- The on/off button on a television's front, pressed by a finger.
- Datum: the button's axis, at the plane of two mounting shoulders inside the cabinet. Distances run forward or back from that plane.
- Front surface: 5.2 mm forward, with a 14.4 mm round hole.
- Mounting posts: 10 mm to each side and 22 mm above the axis. Each has a 9 mm shoulder at the plane and a 6.3 to 6.5 mm post that ends 9.8 mm back.
- A circuit board, screwed to the posts, has its face 10 mm back.
- Switch: its plunger's tip is 5 mm back, on the axis. It moves 0.25 mm at 1.6 N.
- The button must stand 1 to 2 mm proud, return by itself, and need under 4 N at its middle.
- Living-room use; 200,000 a year.

Button, return spring and mounting are one ABS moulding. The 13 mm button hangs from a bar on an arm 1.2 mm thick and 4 mm wide, with 9.5 mm free. It has 0.7 mm of play all round in its hole and stands 1.5 mm proud.

A pip behind the button stops 0.4 mm short of the plunger, so the switch is never held down. Travel at the middle is 0.4 + 0.25 = 0.65 mm. Bending the arm that far takes about 0.7 N, which makes 2.3 N with the switch. Strain at the arm's root is about 0.5 percent, low enough for ABS to spring back.

Two 10 mm sleeves slip over the posts. Because the posts are 0.2 mm shorter, the board's screws clamp the sleeves, and the button needs no screws of its own.

The button is cored to 1.2 mm walls against sink marks, with two crossed ribs in the pocket to carry the pip. They are 0.7 mm thick where they meet the front wall, just under 60 percent of its thickness. A single rib 1.8 mm thick there would be one and a half times the wall, and would itself leave a sink mark down the middle of the visible face. The pip is a cross of the same ribs, 3 mm each way and 0.45 mm thick at its tip.

The model, in FreeCAD:

```python
"""Power button. The brief's datum is at (POWER_X, SEAT_Y, KEY_Z); Y runs back and Z up."""

from math import radians, sqrt, tan
import FreeCAD as App
import Part
from FreeCAD import Vector

FACE_R = 2000  # front and screen are bowed in plan
DRAFT = 0.7
PLAY = 0.3
BOSS = 2.1
FIELD_DEPTH = 2.5
KEY_Z = 34
KEY_PROUD = 1.5
POWER_X, POWER_D = 131, 13
SEAT_Y, KEY_BOARD_Y = 12, 22  # the shoulders' plane and the board's face; the sleeves fill the space between
POWER_POSTS = (121, 141)
POST_Z = 56
SLEEVE_D = 10.5
ARM_T, ARM_W, BAR_T, BAR_H, KEY_WALL = 1.2, 4, 2, 12, 1.2
SWITCH_H = 5
PIP_GAP = 0.4
RIB = 0.86  # at Y = 0; the draft leaves 0.7 at the button's front wall
Y = Vector(0, 1, 0)


def slope(angle):
    return tan(radians(angle))


def sag(x):
    """How far the bowed front falls back at x."""
    return FACE_R - sqrt(FACE_R**2 - x**2)


def pin(place, way, d, length):
    """A round post or hole: d across at place, narrowing along way."""
    return Part.makeCone(d / 2, d / 2 - length * slope(DRAFT), length, Vector(*place), way)


def blade(place, w, h, length):
    """A rib or slot: w (along X) by h at place, narrowing along Y."""
    inset = length * slope(DRAFT)
    x, z = w / 2, h / 2
    x2, z2 = x - inset, z - inset
    return Part.makeWedge(-x, 0, -z, -z2, -x2, x, length, z, z2, x2, Vector(*place))


ARM_ROOT = POST_Z - BAR_H / 2
PLUNGER_Y = KEY_BOARD_Y - SWITCH_H


def face_y(x):
    return sag(x) + FIELD_DEPTH


left, right = min(POWER_X - ARM_W, POWER_POSTS[0] - BAR_H / 2), POWER_POSTS[-1] + BAR_H / 2
keys = Part.makeBox(right - left, BAR_T, BAR_H, Vector(left, SEAT_Y, POST_Z - BAR_H / 2))
corners = [e for e in keys.Edges if e.tangentAt(e.FirstParameter).cross(Y).Length < 1e-6]
keys = keys.makeFillet(1.5, corners)
for x in POWER_POSTS:
    keys = keys.fuse(pin((x, SEAT_Y, POST_Z), Y, SLEEVE_D, KEY_BOARD_Y - SEAT_Y))
for x in POWER_POSTS:
    keys = keys.cut(pin((x, KEY_BOARD_Y, POST_Z), Y * -1, 3 * BOSS + 3 * PLAY, KEY_BOARD_Y - SEAT_Y))

length = SEAT_Y - face_y(POWER_X) + KEY_PROUD
key = pin((POWER_X, SEAT_Y, KEY_Z), Y * -1, POWER_D, length)
front = min(key.Faces, key=lambda f: f.CenterOfMass.y)
key = key.makeFillet(0.6, front.Edges)

arm_length = ARM_ROOT - KEY_Z + 1
arm = Part.makeCylinder(POWER_D / 2, ARM_T, Vector(POWER_X, SEAT_Y, KEY_Z), Y).fuse(
    Part.makeBox(ARM_W, ARM_T, arm_length, Vector(POWER_X - ARM_W / 2, SEAT_Y, KEY_Z))
)

# Crossed ribs, thin against sink marks; their middle runs on toward the switch as the pip
ribs = blade((POWER_X, 0, KEY_Z), RIB, 20, PLUNGER_Y).fuse(
    blade((POWER_X, 0, KEY_Z), 20, RIB, PLUNGER_Y)
).removeSplitter()
pocket = pin((POWER_X, SEAT_Y + ARM_T, KEY_Z), Y * -1, POWER_D - 2 * KEY_WALL, length).cut(ribs)
pip = ribs.common(blade((POWER_X, SEAT_Y, KEY_Z), 3, 3, PLUNGER_Y - PIP_GAP - SEAT_Y))

result = keys.fuse(key).fuse(arm).removeSplitter().cut(pocket).fuse(pip).removeSplitter()
Part.show(result)
```
